A welding robot hangs from a gantry on a welded box column. This part is the column's rear wall; the robot's cables come down inside and leave through it.

Datum: middle of the lower edge, x across, y up.
- It is welded between two end plates 760 mm apart and two side plates 290 mm apart. The side plates are 15 mm thick and 300 mm wide.
- The outer faces of this wall and its like opposite number are 276 mm apart.
- The column may tilt by 0.05 mrad at most under 1,500 N m.
- Two 25 mm cables and an earth lead leave below y = 200. The largest plug is 73 × 42 mm.
- Two cable holders with M8 studs, 8 mm long, stand on the inner face at (-45, 400) and (0, 400).
- A 15 mm lug is welded outside at x = 80 to 95, y = 585.
- 800 a year.

The wall is flat, so it is laser cut from S355 plate and welded in along all four edges.

The thickness is that of the side plates, so one plate serves all four walls. Stiffness alone would allow less: with 5 mm walls, the column would tilt by 0.045 mrad. At 15 mm, the two walls give 2 × 290 × 15 × 130.5² = 148 × 10⁶ mm⁴, and the side plates 67.5 × 10⁶. Then 1,500 N m over 760 mm tilts the column by 0.025 mrad, window ignored. The same 15 mm holds the 8 mm studs in plain tapped through holes, with no nuts or welded bosses.

The window is 150 × 102 mm, from y = 55 to 157, so the 73 × 42 mm plug passes with its cable attached. It leaves 70 mm of plate on each side. Even if these strips took the wall's whole share, 1,500 N m / 261 mm = 5.7 kN, they would see under 3 MPa. The corners have a 10 mm radius, and the window's edges are broken by 0.5 mm on both faces because cables lie against them. The outer edges disappear in the welds and stay as cut.

The model, in FreeCAD:

```python
"""Column rear web."""

import FreeCAD as App
import Part
from FreeCAD import Vector

PLATE_EDGE = 0.5

COLUMN_DEPTH = 320
COLUMN_HEIGHT = 760
COLUMN_PLATE = 15
COLUMN_WINDOW = (-75, 55, 75, 157, 10)  # x0, y0, x1, y1, radius
COLUMN_HOLDERS = [(-45, 400), (0, 400)]
WEB_THREADS = 8


def window_edges(piece):
    """The edges of the window on both broad faces."""
    x0, y0, x1, y1, radius = COLUMN_WINDOW
    found = []
    for edge in piece.Edges:
        c = edge.CenterOfMass
        on_broad_face = min(abs(c.z), abs(c.z - COLUMN_PLATE)) < 0.01
        if on_broad_face and x0 - 0.01 < c.x < x1 + 0.01 and y0 - 0.01 < c.y < y1 + 0.01:
            found.append(edge)
    return found


def rear_web_blank():
    width = COLUMN_DEPTH - 2 * COLUMN_PLATE
    web = Part.makeBox(width, COLUMN_HEIGHT, COLUMN_PLATE, Vector(-width / 2, 0, 0))

    x0, y0, x1, y1, radius = COLUMN_WINDOW
    window = Part.makeBox(x1 - x0, y1 - y0, COLUMN_PLATE + 2, Vector(x0, y0, -1))
    upright = [e for e in window.Edges if abs(e.Vertexes[0].Z - e.Vertexes[-1].Z) > 1]
    window = window.makeFillet(radius, upright)

    holes = [Part.makeCylinder(WEB_THREADS / 2, COLUMN_PLATE + 2, Vector(x, y, -1)) for x, y in COLUMN_HOLDERS]
    return web.cut([window] + holes)


blank = rear_web_blank()
piece = blank.makeChamfer(PLATE_EDGE, window_edges(blank))

result = piece
Part.show(result)
```
